Low on the left side of each process module is a service opening, 358.6 mm wide and 493 mm high, between two posts, a sill and a rail. Design its cover. It should look flush with the posts and lift out with no loose screws.

From the middle of the opening's lower edge, at the module's side face:
- The sill has two round holes, 8.5 mm across and 5 mm deep, 175.5 mm to either side and 8.7 mm behind the face.
- The rail's lower edge is at 493 mm, and its back is 38.1 mm behind the face. Another panel begins at the same height.
- A bought quarter-turn latch fits a 50 mm hole. Its axis must be 35 mm below the rail, and its cam turns up behind the rail.

It only has to stand handling in a clean indoor room. The yearly quantity is 48, and there is no money for press tools.

The cover hangs on nothing: two tabs locate its foot and one latch keeps its head from coming out. To remove it, you turn the latch, raise the panel and draw it out.

That fixes the gaps. The tabs reach 2.5 mm into the sill, and the panel is 3 mm shorter than the opening, so it can rise far enough to free them. It is also 3 mm clear at each side, which makes it 352.6 x 490 mm.

It is DC01 sheet, 1.52 mm thick, cut by laser, bent and powder coated. All four edges are folded back 12.7 mm, which stiffens the flat face. The tabs are 8 mm wide and grow from the ends of the side flanges, where they meet the round holes. They are cut with the blank, so nothing is welded on.

The 50 mm latch hole is on the centre line, 458 mm above the sill.

Nothing on the panel itself keeps the head from going in. It passes 3 mm under the rail and stands on a foot only 12.7 mm deep, so a push of less than 1 N at the latch is enough to tip its 2.2 kg inward. The frame's designer is therefore asked for a steel stop on the inner side of each post: 20 mm of 10 mm square bar, upright, with its top 20 mm below the rail and its front 13 mm behind the module's side face. It is welded from behind, so that no bead meets the panel. The side flanges end 0.3 mm in front of these stops and bear on them when someone leans on the panel. Until the frame has them, the head can still be pushed in.

The model, in OpenSCAD:

```openscad
// Low panel left.

$fn = 96;

SHEET = 1.52;
CORNER_GAP = 0.4;
TUBE_S = 25.4;
TAPER_X = 1068;
SOLE_Z = 84;
SOLE_T = 19.05;
PANEL_DEPTH = 12.7;  // the stops asked for on the frame's posts are to stand 0.3 behind it
PANEL_GAP = 3;
PANEL_TAB = 2.5;
LATCH_DROP = 35;
LATCH_HOLE = 50;
LEFT_RAIL_Z = 596;
MULLION_X = 1452;
SILL_Z = SOLE_Z + SOLE_T;
BAY_X = TAPER_X + TUBE_S;
eps = 0.01;

function arc(centre, r, from, to, steps = $fn / 4) =
    [for (k = [0 : steps])
        let (a = from + (to - from) * k / steps)
        centre + r * [cos(a), sin(a)]];

// A flange folded down along the x axis, bent at an inside radius of one thickness.
module flange(length, depth, t = SHEET, relief = CORNER_GAP) {
    bend = [2 * t, -2 * t];
    translate([2 * t + relief, 0, 0])
        rotate([90, 0, 90])
            linear_extrude(length - 4 * t - 2 * relief)
                polygon(concat(
                    [[3 * t, 0]],
                    arc(bend, 2 * t, 90, 180),
                    [[0, -depth], [t, -depth]],
                    arc(bend, t, 180, 90),
                    [[3 * t, -t]]
                ));
    // below the bend the flange runs on towards the corners
    translate([t + relief, 0, -depth])
        cube([length - 2 * t - 2 * relief, t, depth - 3 * t]);
}

// A sheet with its outer face on z = 0 and a flange folded down from each edge; corners are relieved.
module tray(width, height, depth, t = SHEET) {
    translate([-width / 2 + 2 * t, 2 * t, -t])
        cube([width - 4 * t, height - 4 * t, t]);
    for (y = [0, height])
        translate([y == 0 ? -width / 2 : width / 2, y, 0])
            rotate([0, 0, y == 0 ? 0 : 180])
                flange(width, depth, t);
    for (side = [1, -1])
        translate([side * width / 2, side == 1 ? 0 : height, 0])
            rotate([0, 0, side * 90])
                flange(height, depth, t);
}

// For an opening w by h, about the middle of its lower edge. Two tabs stand in the sill and a latch grips the rail above.
module lift_out_panel(w, h, depth = PANEL_DEPTH) {
    half = w / 2 - PANEL_GAP;
    difference() {
        tray(2 * half, h - PANEL_GAP, depth);
        translate([0, h - LATCH_DROP, -SHEET - eps])
            cylinder(d = LATCH_HOLE, h = SHEET + 2 * eps);
    }
    for (side = [0, 1])
        mirror([side, 0, 0])
            translate([half - SHEET, -PANEL_TAB, -depth])
                cube([SHEET, PANEL_TAB + 5, 8]);
}

lift_out_panel(MULLION_X - BAY_X, LEFT_RAIL_Z - SILL_Z);
```
